Upper body of a round robot vacuum, 3.8 kg, lifted by its rim. Datum: drum centre, x left, y front, z down; floor z = 94. Sizes in mm.

- Chassis: seats at z = 50, ST2.9 screws from below at (±60, 137.6), (159.5, −22), (−150, −61.5), (−103.8, −40.7), (70, −47.2), (98.5, −128.6).
- Polycarbonate lid: radius 157, underside z = 19.7; 3 mm pegs at (95, 95), (−112, 60), (100, −108), (−60, −135).
- Laser scanner: centre (0, 8), head 58 across; four screws on radius 43 about it, at 50, 130, 230 and 310° from +x, seats z = 31. Its cap stands at z = 15 on three legs, on radius 34 at 90, 210 and 330°, with ST2.9 screws from below.
- Keys: 13 across at (±13, 88), on one web with 3 mm holes at (±27, 88).
- Front half: left free for a moving bumper. It travels 3 mm back, and its ends swing 2 mm to either side. It has a tongue 3 mm wide from (0, 163.5) forward, and screw bosses 5.3 across on radius 169, at 2, 37, 69, 111, 143 and 178° from +x; the first and last have noses that reach 2.5 mm further inward, to centre and stop it. Its ribs, 6.4 mm wide, meet the springs at (±30, 162) and the switches' levers at (±75, 146.5). Its springs start at (±30, 145), z = 26.6, and are held in by keepers with ST2.2 screws at (±38, 152), seats z = 30; its switches sit at (70.5, 137.8) and (−79.5, 137.8), z = 26.
- Rear: drum radius 175, down to z = 65. A drawer, the container for dust and water, passes from (−148, −92) round to (85, −153). Its top lies at z = 24.2, and a tongue on it clicks in at (48, −146).
- Exhaust: left rear, z = 27 to 58.
- Tyre crowns reach z = 24 at (±121, −1).
- Fan duct: ST2.9 screws at (75.3, −59.2) and (78.9, −109.1), seats z = 40.
- Two infrared sensors, 14 wide, behind the bumper: ST2.2 screws at (0, 151) and (−129.4, 77.8), seats z = 31.
- Brush deck: floats, and needs upper stops over its trough at (−72, 0), z = 49.5, and over its gear case at (91.3, 18.1), z = 25.3.
- Suction duct: its neck lies in a notch of the chassis at (0, −55.6), top z = 46.8, and is held down from above.
- 60,000 a year.

One piece has to hold scanner, lid, switches and rear wall in line, so I mould it in PC-ABS, which takes knocks. The mould opens along z. One slide forms the six exhaust slots, each 3 mm high, and another the drawer's opening.

The ceiling is 3.5 mm thick, from z = 19.7 to 23.2, with ribs 2 mm wide and 6 mm deep on its underside. Tyre crowns at z = 24 would nearly touch it, so it is cut open above them; the lid covers the holes.

The rear wall is 2.2 mm thick and leans 0.6° to release. The bosses for ST2.9 screws are 5.6 mm across at their tips, with 2.3 mm pilots.

The lid's pegs stand in slots of 3.4 × 5.4 mm that point at the centre, because polycarbonate and PC-ABS shrink differently. A 78 mm collar round the scanner rises through the lid. In front, a thin ledge has notches that guide the bumper and end its travel.

The model, in FreeCAD:

```python
"""Top shell. The top of the drum with the rear half of its side wall."""

import math
import FreeCAD as App
import Part
from FreeCAD import Vector

DRAFT = 0.6
WALL = 2.5
RIB = 2.0
THIN = 1.5
PLAY = 0.3
BOSS_D, PILOT, CLEAR = 6.0, 2.3, 3.2  # for ST2.9 screws
SMALL_BOSS_D = 4.6
SMALL_PILOT = 1.75
BODY_R = 173.5
REAR_WALL_R = 175
TOP_Z = 19
RIM_Z = 65
SIDE_WALL, EDGE_R = 2.2, 2
CEILING, LEDGE_Z = 23.2, 21.3
TRIM_R, TRIM_Z = 157, (16.2, 19.7)
TRIM_PEGS = [(95, 95), (-112, 60), (100, -108), (-60, -135)]
TRIM_SLOT = (3.4, 5.4)
DEEP_SCREWS = [(60, 137.6), (-60, 137.6), (159.5, -22), (-150, -61.5), (-103.8, -40.7), (70, -47.2), (98.5, -128.6)]
DEEP_Z = 52
VENT_COUNT, VENT_Z, VENT_PITCH, VENT_H, VENT_ARC = 6, 28.5, 5.6, 3, (-29, -7)
CEILING_RIBS = [((-82, 52), (82, 52)), ((-101, -41), (68, -46)), ((-103, -38), (-103, 30)), ((-103, 30), (-82, 52)), ((103, -38), (103, -2)), ((72, -46), (103, -38)),
                ((78, 66), (78, 126)), ((78, 80), (134, 80)), ((-78, 66), (-78, 96)), ((-78, 80), (-118, 80)), ((-56, 136), (56, 136)), ((72, -122), (122, -118))]
INNER_WALL_R, INNER_WALLS = 159.5, [(36, 59), (125, 142)]  # behind the bumper
KEYS, KEY_D = [(-13, 88), (13, 88)], 13
KEYPAD_PINS = [(-27, 88), (27, 88)]
BUMPER_END, BUMPER_SLANT, BUMPER_GAP = (160, -3), 0.35, 5
BUMPER_TRAVEL = 3
BUMPER_WALL = 2.8
BUMPER_SWAY, BUMPER_NOSE, RIB_FACE = 2, 2.5, 6.4  # the swing of its ends to either side, their stops, and the width of its ribs' faces
GUIDE_Y, GUIDE_W = 165, 3  # the tongue in front that it slides and turns on
STRIP_SCREW_R = 169
STRIP_ANGLES = (2, 37, 69, 111, 143, 178)
STRIP_BOSS_D = (5.3, 4.4)  # at root and tip
SPRING_RIB, SWITCH_RIB = (30, 162), (75, 146.5)  # tips of the ribs inside the bumper
BUMPER_SPRING = (6, 0.45, 17)  # outside, wire, fitted length
BUMPER_SPRING_Z, BUMP_SWITCH_Z = 26.6, 26
EYE_R, EYE_ANGLES, EYE_Z = 163, (90, 149), 31  # dock receiver and wall sensor
EYE_W, EYE_EAR = 14, 12
EYE_RIB = (-7, -1, 3)  # two ribs aim each sensor: their ends along its side, and how far they reach up it
MODULE, FINAL_MODULE = 0.5, 0.8
PINION = 12
WHEEL_TEETH = 33
FINAL_TEETH = 34
IDLER_TEETH = 32
STAGE = MODULE * (PINION + WHEEL_TEETH) / 2
WHEEL_X = 111.5
WHEEL_W = 19
PIVOT_Y, PIVOT_Z, ARM_ANGLE, ARM_SWING = 50, 49, 50, 39
ARM = 3 * STAGE + FINAL_MODULE * (PINION + FINAL_TEETH) / 2
ARM_ROOT_R = 12.7
CROWN_WAY = (WHEEL_W + 4, 42)
ROLLER_Z = 72
CHAMBER_R = 20.5
DECK_HALF = 85
DECK_REST = (-72, 0)
THROAT = (-22, 22, 48, 66.5, 8)
DRIVE_LEAN = 28
DRIVE_H = 12.5
BAY_Y, BAY_X, BAY_SPLAY = -57.2, 60.3, 4.1
BAY = [(BAY_X, BAY_Y, 8), (66.2, -140, 4), (96, -200, 0), (-207, -200, 0), (-129.5, BAY_Y, 10)]
TANK_Z, LID_T, PANEL_X = 26, 1.8, (-88.5, 85.5)
DETENT_AT = (48, -146)
DETENT_H = 1.9
FAN_AT = (107, -82)
DUCT_Z = (28, 42)
DUCT_EARS = [(-30, 25), (-30, -25)]
SCANNER_AT = (0, 8)
COLLAR_D = 78
COLLAR_Z = 15
HEAD_D, CAP_LEG_R, CAP_LEG_ANGLES = 58, 34, (90, 210, 330)
SCANNER_EAR_R = 43
SCANNER_Z = 31
SWITCH_PINS = [(-3.25, 0), (3.25, 0)]
LEVER_TIP = (4.5, 7.8)
SLOPE = math.tan(math.radians(DRAFT))


def polar(r, angle, centre=(0, 0)):
    return centre[0] + r * math.cos(math.radians(angle)), centre[1] + r * math.sin(math.radians(angle))


def both(*spots):
    """The spots on the left, then on the right."""
    return [(side * x, y) for side in (1, -1) for x, y in spots]


def whole(half):
    """The corners of a symmetric outline, from those of its left half."""
    return [*half, *[(-c[0], *c[1:]) for c in reversed(half)]]


def turned(at, angle, z=0):
    return App.Placement(Vector(at[0], at[1], z), App.Rotation(Vector(0, 0, 1), angle))


def spot(place, x=0, y=0):
    p = place.multVec(Vector(x, y, 0))
    return p.x, p.y


def outline(*corners):
    """A polygon whose corners are (x, y) or (x, y, radius)."""
    points, ends, edges = [Vector(c[0], c[1], 0) for c in corners], [], []
    for k, (corner, p) in enumerate(zip(corners, points)):
        radius = corner[2] if len(corner) > 2 else 0
        if not radius:
            ends.append((p, None, p))
            continue
        back, ahead = (points[k - 1] - p).normalize(), (points[(k + 1) % len(points)] - p).normalize()
        half = back.getAngle(ahead) / 2
        crown = p + (back + ahead).normalize() * (radius * (1 / math.sin(half) - 1))
        ends.append((p + back * (radius / math.tan(half)), crown, p + ahead * (radius / math.tan(half))))
    for before, (start, crown, end) in zip(ends[-1:] + ends, ends):
        edges.append(Part.LineSegment(before[2], start).toShape())
        if crown is not None:
            edges.append(Part.Arc(start, crown, end).toShape())
    return Part.Face(Part.Wire(edges))


def rect(x0, x1, y0, y1, r=0):
    return outline((x0, y0, r), (x1, y0, r), (x1, y1, r), (x0, y1, r))


def around(at, w, h, r=0):
    return rect(at[0] - w / 2, at[0] + w / 2, at[1] - h / 2, at[1] + h / 2, r)


def oval(a, b, r):
    """Two circles and the tangents between them."""
    way = math.degrees(math.atan2(b[1] - a[1], b[0] - a[0]))
    p = [Vector(*polar(r, way + t, a), 0) for t in (90, 180, -90)] + [Vector(*polar(r, way + t, b), 0) for t in (-90, 0, 90)]
    return Part.Face(Part.Wire([Part.Arc(*p[:3]).toShape(), Part.LineSegment(p[2], p[3]).toShape(),
                                Part.Arc(*p[3:]).toShape(), Part.LineSegment(p[5], p[0]).toShape()]))


def slot(width, length):
    """Round-ended, along x."""
    return oval(*both(((length - width) / 2, 0)), width / 2)


def grown(face, by):
    wire = face.OuterWire
    return wire.makeOffset2D(by, join=2) if abs(by) > 1e-6 else wire


def prism(face, z0, z1, grow=0, draft=DRAFT):
    """The outline at z0, which narrows by the draft on its way to z1."""
    foot = grown(face, grow).translated(Vector(0, 0, z0))
    if not draft:
        return Part.Face(foot).extrude(Vector(0, 0, z1 - z0))
    tip = grown(face, grow - abs(z1 - z0) * math.tan(math.radians(draft))).translated(Vector(0, 0, z1))
    return Part.makeLoft([foot, tip], True, True)


def cone(at, d0, d1, z0, z1):
    if z1 < z0:
        d0, d1, z0, z1 = d1, d0, z1, z0
    base = Vector(at[0], at[1], z0)
    return Part.makeCylinder(d0 / 2, z1 - z0, base) if d0 == d1 else Part.makeCone(d0 / 2, d1 / 2, z1 - z0, base)


def boss(spots, d, z0, z1):
    """Drafted round bosses from their root at z0 to their tip at z1, where they are d across."""
    return [cone(at, d + 2 * SLOPE * abs(z1 - z0), d, z0, z1) for at in spots]


def sink(spots, d, z0, z1):
    """Drafted round pockets from their mouth at z0 to their floor at z1, where they are d across."""
    return boss(spots, d, z0, z1)


def stud(spots, d, z0, z1):
    return [cone(at, d, d, z0, z1) for at in spots]


def bore(spots, d, z0, z1):
    """Straight holes from z0 to z1."""
    return stud(spots, d, z0, z1)


def pilot(spots, d, z0, z1, lead=0):
    """Drafted holes for thread-forming screws, d across at their mouth z0."""
    holes = [cone(at, d, d - 2 * SLOPE * abs(z1 - z0), z0, z1) for at in spots]
    if lead:
        holes += [cone(at, d + 2 * lead, d - 0.2, z0, z0 + math.copysign(lead + 0.1, z1 - z0)) for at in spots]
    return holes


def spun(*corners):
    """A profile of (radius, z) corners, turned about z."""
    profile = outline(*corners).rotated(Vector(0, 0, 0), Vector(1, 0, 0), 90)
    return profile.revolve(Vector(0, 0, 0), Vector(0, 0, 1), 360)


def along_x(face, x0, x1, grow=0, draft=DRAFT):
    """A prism of an outline drawn in y and z."""
    place = App.Placement(Vector(0, 0, 0), App.Rotation(Vector(1, 1, 1), 120))
    return prism(face, x0, x1, grow, draft).transformed(place.toMatrix())


AXLE_IN = polar(ARM, 180 - ARM_ANGLE + ARM_SWING, (PIVOT_Y, PIVOT_Z))  # when the robot stands on its wheels
CROWN_AT = (WHEEL_X + WHEEL_W / 2, AXLE_IN[0])
IDLER_AT = MODULE * (IDLER_TEETH + WHEEL_TEETH) / 2
DRIVE_PINS = [(IDLER_AT + MODULE * (IDLER_TEETH + PINION) / 2, 0), (IDLER_AT, 0)]
DRIVE_MOTOR = (DRIVE_PINS[0][0] + STAGE, 0)
STRIP_SCREWS = [polar(STRIP_SCREW_R, a) for a in STRIP_ANGLES]
EYE_FRAMES = [turned(polar(EYE_R, a), a - 90, EYE_Z) for a in EYE_ANGLES]
EYE_SCREWS = [spot(frame, 0, -EYE_EAR) for frame in EYE_FRAMES]
BUMP_SWITCHES = [(x - LEVER_TIP[0], y - LEVER_TIP[1] - 0.9) for x, y in both(SWITCH_RIB)]
TROUGH_SCREWS = both((SPRING_RIB[0] + 8, SPRING_RIB[1] - 10))
CAP_LEGS = [polar(CAP_LEG_R, a, SCANNER_AT) for a in CAP_LEG_ANGLES]
SCANNER_EARS = [polar(SCANNER_EAR_R, a) for a in (50, 130, 230, 310)]
SCANNER_SCREWS = [(x + SCANNER_AT[0], y + SCANNER_AT[1]) for x, y in SCANNER_EARS]
DUCT_FRAME = turned(FAN_AT, BAY_SPLAY)
DUCT_SCREWS = [spot(DUCT_FRAME, *at) for at in DUCT_EARS]


def side_r(z):
    return BODY_R - (RIM_Z - z) * SLOPE


def rear_r(z):
    return REAR_WALL_R - (RIM_Z - z) * SLOPE


def half_zone(way, back=0):
    """All ahead of (1) or behind (-1) the slanted gap at the bumper's ends."""
    x, y = BUMPER_END[0], BUMPER_END[1] - back
    return outline(*whole([(x - 10, y + 10 * BUMPER_SLANT), (x + 40, y - 40 * BUMPER_SLANT), (x + 40, way * 200)]))


SHELL_PARTING = [(rear_r(z) - inset, z) for inset, z in ((0.1, RIM_Z - 0.6), (SIDE_WALL + 0.1, TOP_Z + WALL + 1.1))]


def wall_ends(wall, way, back, parting):
    """Cuts a side wall off at the gap. Each end has draft toward the top, and inside the parting a bevel with draft toward the rim."""
    run, rim = Vector(1, -BUMPER_SLANT, 0).normalize(), parting[0][1]
    out, ridge = Vector(run.y, -run.x, 0) * way, []
    for r, z in parting:
        start = Vector(BUMPER_END[0], BUMPER_END[1] - back, 0) + out * (PLAY - (rim + 1 - z) * SLOPE)
        reach = math.sqrt(r ** 2 - start.cross(run).Length ** 2) - start.dot(run)
        ridge.append(start + run * reach + Vector(0, 0, z))
    up = ridge[1] - ridge[0]
    foot, across = ridge[0] + up * (1 / up.z), run * up.dot(run) + out * (2 * SLOPE * up.z)
    corners = [foot - across * 0.3, foot + across * 1.3, foot + across * 1.3 + out * 4]
    bevel = Part.Face(Part.makePolygon(corners + corners[:1])).extrude(ridge[1] - foot)
    wall = wall.common(prism(half_zone(way, back), rim + 1, TOP_Z - 1, PLAY))
    return wall.cut([bevel, bevel.mirror(Vector(0, 0, 0), Vector(1, 0, 0))])


def rib_ways(spots):
    """The room that the bumper's ribs sweep."""
    half = RIB_FACE / 2 + BUMPER_SWAY + PLAY
    return [rect(x - half, x + half, y - PLAY - BUMPER_TRAVEL, y + 15) for x, y in spots]


def screw_rib_ways():
    """The same for its screw bosses. The two at its ends centre it and end its travel. A push on a flank turns it about its tongue: that end swings in and back, and presses that side's switch."""
    ways, r, slope = [], STRIP_BOSS_D[0] / 2 + 0.02, BUMPER_SWAY / BUMPER_TRAVEL
    for x, y in STRIP_SCREWS[1:-1]:
        inner = x - math.copysign(r + BUMPER_SWAY + PLAY, x)
        ways.append(rect(*sorted((inner, x + math.copysign(12, x))), y - r - 0.8 - BUMPER_TRAVEL, y + r + 11))
    x, y = STRIP_SCREWS[0]
    flank = lambda dy: (x - BUMPER_NOSE - r * math.hypot(1, slope) + slope * dy, y + dy, r)
    cam = [(x + 12, y + r, 0), flank(r), flank(-r - BUMPER_TRAVEL), (x + 12, y - r - BUMPER_TRAVEL, 0)]
    return ways + [outline(*[(side * cx, cy, radius) for cx, cy, radius in cam]) for side in (1, -1)]


def vent_cutters():
    """The exhaust slots, which run out in a ramp at each end."""
    (start, end), r = VENT_ARC, REAR_WALL_R
    plan = outline(polar(r + 0.5, start - 0.4), polar(r - 3.5, start + 2.2), polar(r - 3.5, end - 2.6), polar(r + 0.5, end + 0.4), (r + 12, polar(r, end)[1] + 3), (r + 12, polar(r, start)[1] - 3))
    heights = [VENT_Z + k * VENT_PITCH for k in range(VENT_COUNT)]
    return [prism(plan, z - 2.5, z + 2.5, 0, 0).common(along_x(around((-50, z), 120, VENT_H), r + 14, 140, 0.3)) for z in heights]


def bay_cutters():
    """The opening for the container and its rear panel."""
    return [prism(plan, RIM_Z + 1, TANK_Z - LID_T - PLAY, grow) for plan, grow in ((outline(*BAY), 1.1), (rect(0, PANEL_X[1], -200, -100), 0.5))]


def switch_seat(body, at, side, floor, z, depth):
    """A peg for the outer hole of a microswitch, and a boss for the screw in its inner one."""
    peg, screw = ([(at[0] + way * side * SWITCH_PINS[1][0], at[1])] for way in (1, -1))
    body = body.fuse(stud(peg, 1.9, z, z + 4.5))
    body = body.fuse(boss(screw, 4, floor, z))
    return body.cut(pilot(screw, 1.45, z, z - depth))


bed, bead = TRIM_Z[1], TRIM_R + PLAY
rear = spun((bead + 1, TOP_Z), (rear_r(TOP_Z), TOP_Z, EDGE_R), (rear_r(RIM_Z - 0.6), RIM_Z - 0.6), (REAR_WALL_R - 0.6, RIM_Z), (REAR_WALL_R - SIDE_WALL, RIM_Z),
            (rear_r(bed) - SIDE_WALL, TOP_Z + WALL, 1), (bead + 3.5, TOP_Z + WALL), (bead + 1.5, CEILING), (bead + 1, CEILING)).rotated(Vector(0, 0, 0), Vector(0, 0, 1), 90)
rear = wall_ends(rear, -1, BUMPER_GAP, SHELL_PARTING)
rear = rear.cut(bay_cutters())

# ledge under the bumper
centre = Vector(0, BUMPER_SWAY - BUMPER_TRAVEL, LEDGE_Z)
shell = Part.makeCylinder(side_r(TOP_Z) - BUMPER_WALL - BUMPER_SWAY - 2 * PLAY, CEILING - LEDGE_Z, centre).rotated(centre, Vector(0, 0, 1), -90)
shell = shell.common(prism(half_zone(1, BUMPER_GAP + 1), 0, RIM_Z, draft=0))
for way in screw_rib_ways() + rib_ways(both(SPRING_RIB, SWITCH_RIB)) + [oval((0, GUIDE_Y - BUMPER_TRAVEL - PLAY), (0, BODY_R), (GUIDE_W + PLAY) / 2)]:
    shell = shell.cut(prism(way, TOP_Z, CEILING + 1, draft=0))
top = spun((0, bed), (bead, bed), (bead, TOP_Z), (bead + WALL, TOP_Z), (bead + WALL, TOP_Z + WALL), (bead + 1.5, CEILING), (0, CEILING))
shell = shell.fuse(top.rotated(Vector(0, 0, 0), Vector(0, 0, 1), -90))
shell = shell.fuse(rear).removeSplitter()
shell = shell.cut(vent_cutters())

# collar round the scanner
shell = shell.fuse(boss([SCANNER_AT], COLLAR_D, bed + 1, COLLAR_Z))
shell = shell.cut(sink([SCANNER_AT], COLLAR_D - 2 * RIB, CEILING, COLLAR_Z + RIB))
shell = shell.cut(bore([SCANNER_AT], HEAD_D + 3, COLLAR_Z, CEILING))
shell = shell.cut(bore(CAP_LEGS, CLEAR, COLLAR_Z, CEILING))
shell = shell.cut(sink(KEYS, KEY_D + 0.6, CEILING, bed))
for x, y in TRIM_PEGS:
    place = turned((x, y), math.degrees(math.atan2(y, x)))
    shell = shell.cut(prism(slot(*TRIM_SLOT), bed, CEILING).transformed(place.toMatrix()))
for at in both(CROWN_AT):  # room over the tyres, under the trim lid
    shell = shell.cut(prism(around(at, CROWN_WAY[0], CROWN_WAY[1] - 8, 2), CEILING, bed))

# bosses and ribs
for a, b in CEILING_RIBS:
    shell = shell.fuse(prism(oval(a, b, 1), CEILING - 1, CEILING + 6))
for start, end in INNER_WALLS:
    wall = spun((INNER_WALL_R - 1.4, CEILING - 1), (INNER_WALL_R + 1.4, CEILING - 1), (INNER_WALL_R + 1.1, PIVOT_Z), (INNER_WALL_R - 1.1, PIVOT_Z))
    shell = shell.fuse(wall.common(prism(outline((0, 0), polar(200, start), polar(200, end)), TOP_Z, RIM_Z)))
for spots, z in ((DEEP_SCREWS, DEEP_Z - RIB), (SCANNER_SCREWS, SCANNER_Z), (DUCT_SCREWS, DUCT_Z[1] - RIB)):
    shell = shell.fuse(boss(spots, BOSS_D - 0.4, TOP_Z + WALL, z))
    shell = shell.cut(pilot(spots, PILOT, z, max(z - 19, CEILING - 0.5), 0.4))
trough = BUMPER_SPRING_Z + BUMPER_SPRING[0] / 2 + 0.4
for spots, z in ((TROUGH_SCREWS, trough), (EYE_SCREWS, EYE_Z)):
    shell = shell.fuse(boss(spots, SMALL_BOSS_D, CEILING - 1, z))
    shell = shell.cut(pilot(spots, SMALL_PILOT, z, CEILING, 0.3))
for frame in EYE_FRAMES:
    for x, _ in both(((EYE_W + RIB) / 2, 0)):
        rib = prism(oval((x, EYE_RIB[0]), (x, EYE_RIB[1]), RIB / 2), CEILING - 1 - EYE_Z, EYE_RIB[2])
        shell = shell.fuse(rib.transformed(frame.toMatrix()))
for x, y in both(SPRING_RIB):
    back = y - BUMPER_SPRING[2]
    shell = shell.fuse(prism(rect(x - 4.9, x + 4.9, back - RIB, y - BUMPER_TRAVEL - 0.5), CEILING - 1, trough))
    shell = shell.cut(prism(rect(x - 3.3, x + 3.3, back - 0.05, y), trough, CEILING))
for at, side in zip(BUMP_SWITCHES, (1, -1)):
    shell = shell.fuse(prism(around((at[0], at[1] + 0.4), 11, 3.2), CEILING - 1, BUMP_SWITCH_Z))
    shell = switch_seat(shell, at, side, CEILING - 1, BUMP_SWITCH_Z, 4.8)
shell = shell.fuse(stud(KEYPAD_PINS, 3.2, CEILING, CEILING + 2.5))
(x, y), peak, runner = DETENT_AT, TANK_Z - LID_T - DETENT_H, TANK_Z - LID_T - PLAY  # the ridge that the container clicks behind
shell = shell.cut(prism(rect(x - 4, x + 4, y - 2.2, y + 3.6), CEILING, peak - PLAY, draft=0))
end = -math.sqrt((REAR_WALL_R - THIN) ** 2 - x ** 2)
shell = shell.fuse(along_x(outline((y - 0.65, peak - PLAY), (y - 2.25, runner), (end, runner), (end, TOP_Z + RIB), (y - 0.65, TOP_Z + RIB)), x - 1.2, x + 1.2, 0, 0))
shell = shell.fuse(prism(around((0, BAY_Y + 1.6), 2 * THROAT[1] + 2, 1.8), CEILING - 1, THROAT[2] - 1.2))  # holds the duct in its notch
for place in (turned(DECK_REST, 0), turned(DECK_REST, 90)):  # the deck's upper stops: over its trough and over its gear case
    shell = shell.fuse(prism(around((0, 0), 8, RIB), CEILING - 1, ROLLER_Z - CHAMBER_R - RIB).transformed(place.toMatrix()))
x = DECK_HALF + DRIVE_H / 2
y, z = polar(DRIVE_MOTOR[0], DRIVE_LEAN - 90, (0, ROLLER_Z))
shell = shell.fuse(prism(around((x, y), 8, RIB), CEILING - 1, z - ARM_ROOT_R))

result = shell.removeSplitter()
Part.show(result)
```
